- What it does: carries one end region of a 30 mm cross shaft, on which safety struts swing. The struts hold up a cart's lifting deck during service.
- Motion: 100 degrees by hand, a few times a month, greased.
- Datum: the shaft's axis. A cross member's flat face lies 80 mm from it, parallel to the shaft. Its wall is 8 mm thick, with two 11 mm clearance holes 25 mm above and below the axis.
- Worst load: 25 kN from the strut beside it, pushing the shaft straight towards that face, at rest.
- The shaft is fitted with its struts and bearings as one unit, from below; spanners reach only the far side of the wall.
- Along the shaft, 50 mm is free beside the strut.
- Yearly need: 80.

The thrust points at the wall, so the bearing only has to be a block that stands on its foot; its screws merely hold it in place.

It is laser-cut from 20 mm S235. Under 25 kN the shaft presses on 30 × 20 mm, which is 42 MPa. That is acceptable for a joint that stands still when loaded, so no bush is needed. The bore is drilled to 30.5 mm: half a millimetre of play lets two bearings on a welded frame line up without fitting work.

Spanners reach only the far side, so the threads are in the part. Two M10 holes, 50 mm apart, are tapped 21 mm deep into the foot's edge. The 20 mm thickness leaves 5 mm of steel on each side of the thread.

The foot is 80 mm long, so the block stands firmly beyond both screws. From there the sides run in to a 28 mm radius round the shaft.

The part in CadQuery (millimetres):

```python
"""Strut bearing."""

import math
import cadquery as cq

PROP_REACH = 80
PROP_HUB_R = 28
PROP_BORE = 30.5
PROP_BEARING_T, PROP_BEARING_FOOT, PROP_BOLTS, PROP_TAP_DEEP, PROP_DRILL_DEEP = 20, 80, 50, 21, 27
SIDES = (-1, 1)


def blind_hole(origin, d, depth, thread, thread_depth):
    """The room of a hole drilled along +x from origin, with its point and its thread."""
    return (
        cq.Workplane("XY", origin=origin)
        .polyline([
            (0, 0),
            (0, thread / 2),
            (thread_depth, thread / 2),
            (thread_depth, d / 2),
            (depth, d / 2),
            (depth + 0.3 * d, 0),
        ])
        .close()
        .revolve(360, (0, 0, 0), (1, 0, 0))
    )


def lug(reach, low, high, r, hole, thickness):
    """A lug round a hole at the origin; its foot lies at x = -reach, from y = low to high."""
    def touch(y, side):
        angle = math.atan2(y, -reach) - side * math.acos(r / math.hypot(reach, y))
        return r * math.cos(angle), r * math.sin(angle)

    return (
        cq.Workplane("XY")
        .moveTo(*touch(high, 1))
        .lineTo(-reach, high)
        .lineTo(-reach, low)
        .lineTo(*touch(low, -1))
        .threePointArc((r, 0), touch(high, 1))
        .close()
        .moveTo(0, 0)
        .circle(hole / 2)
        .extrude(thickness)
    )


bearing = lug(PROP_REACH, -PROP_BEARING_FOOT / 2, PROP_BEARING_FOOT / 2, PROP_HUB_R, PROP_BORE, PROP_BEARING_T)
for s in SIDES:
    foot_point = (-PROP_REACH, s * PROP_BOLTS / 2, PROP_BEARING_T / 2)
    bearing = bearing.cut(blind_hole(foot_point, 8.5, PROP_DRILL_DEEP, 10, PROP_TAP_DEEP))

result = bearing
```
